Sliding face for a suction pad that is dragged over polished stainless steel at 200 mm/s, wet or dry, with no scratches allowed.

The face sits on the underside of a rubber disc, which is moulded on to it. Concentric with the disc's axis, the rubber has a 20 mm opening through which the air is drawn. A soft sealing lip begins at 75 mm diameter and runs round the outside. Half a bar of vacuum has to reach that lip evenly, even when the face lies flat on the wall.

The face bears 123 N on a flat wall. Its drag is taken from the crawler's climbing power, so aim for a friction of about 0.1. The rubber behind must still be able to follow a slightly curved wall. There are four pads on each crawler, which makes 160 faces a year.

Low friction without scratching points to PTFE. At 0.1 the drag is 123 × 0.1 = 12 N a pad. That value is for slow sliding: dry and at 200 mm/s, PTFE can reach 0.2 or more, which makes 123 × 0.2 = 25 N and misses the aim. The drag is to be measured at full speed before the climbing power is settled. I stamp the face from 0.5 mm sheet with a simple knife, which suits a flat part at 160 a year. So thin a sheet bends with the rubber. Its back is etched, because rubber doesn't bond to plain PTFE.

The ring fills the space it has, 75 mm outside and 20 mm inside. Three slots, 2 mm wide and 72 mm long, cross at the centre and make six channels, 60° apart. They carry the vacuum from the opening out toward the lip. In the mould, ridges 2 mm wide and 0.5 mm high must fill them, or the rubber runs in. Each stops 1.5 mm short of the edge, and that rim holds the six sectors together as one piece for the mould. Left whole, though, the rim would lie flat on the wall and shut all six channels off from the lip. So a groove 2 mm wide and 0.3 mm deep, in the side toward the wall, leads each channel on across the rim to the lip. The 0.2 mm left behind it still joins the sectors. Once the face has worn by 0.3 mm the grooves are gone, so the pad must be changed before that. I mill them in three straight passes across the sheet, held flat by vacuum, and the knife then cuts the slots along them. The mould's ridges must run on through the grooves, 0.3 mm high, or the rubber presses them shut. How evenly the vacuum then reaches the lip is to be tested.

About 3,770 mm² remain to bear the load: 123 / 3,770 = 0.03 MPa, a light load for PTFE.

The part in FreeCAD (millimetres):

```python
"""Pad face. It bears the pad's load on the wall, and its channels spread the vacuum to the lip. Its back is etched, for the rubber to bond. z = 0 lies on the wall."""

import FreeCAD as App
import Part
from FreeCAD import Vector

FILM_D, FILM_BORE, FILM_T, CHANNELS, CHANNEL_W, CHANNEL_SPAN = 75, 20, 0.5, 6, 2, 72
GROOVE_DEPTH = 0.3  # across the rim; the rest of the sheet holds the sectors together

part = Part.makeCylinder(FILM_D / 2, FILM_T)
part = part.cut(Part.makeCylinder(FILM_BORE / 2, FILM_T))

r = CHANNEL_W / 2
x = CHANNEL_SPAN / 2 - r
slot = Part.Wire([
    Part.LineSegment(Vector(-x, -r, 0), Vector(x, -r, 0)).toShape(),
    Part.Arc(Vector(x, -r, 0), Vector(x + r, 0, 0), Vector(x, r, 0)).toShape(),
    Part.LineSegment(Vector(x, r, 0), Vector(-x, r, 0)).toShape(),
    Part.Arc(Vector(-x, r, 0), Vector(-x - r, 0, 0), Vector(-x, -r, 0)).toShape(),
])
channel = Part.Face(slot).extrude(Vector(0, 0, FILM_T))

# grooves lead the channels on across the rim, to the lip
groove = Part.makeBox(FILM_D + 2, CHANNEL_W, GROOVE_DEPTH, Vector(-FILM_D / 2 - 1, -r, 0))

for tool in (channel, groove):
    for i in range(CHANNELS // 2):
        part = part.cut(tool.rotated(Vector(0, 0, 0), Vector(0, 0, 1), i * 360 / CHANNELS))

result = part.removeSplitter()
Part.show(result)
```
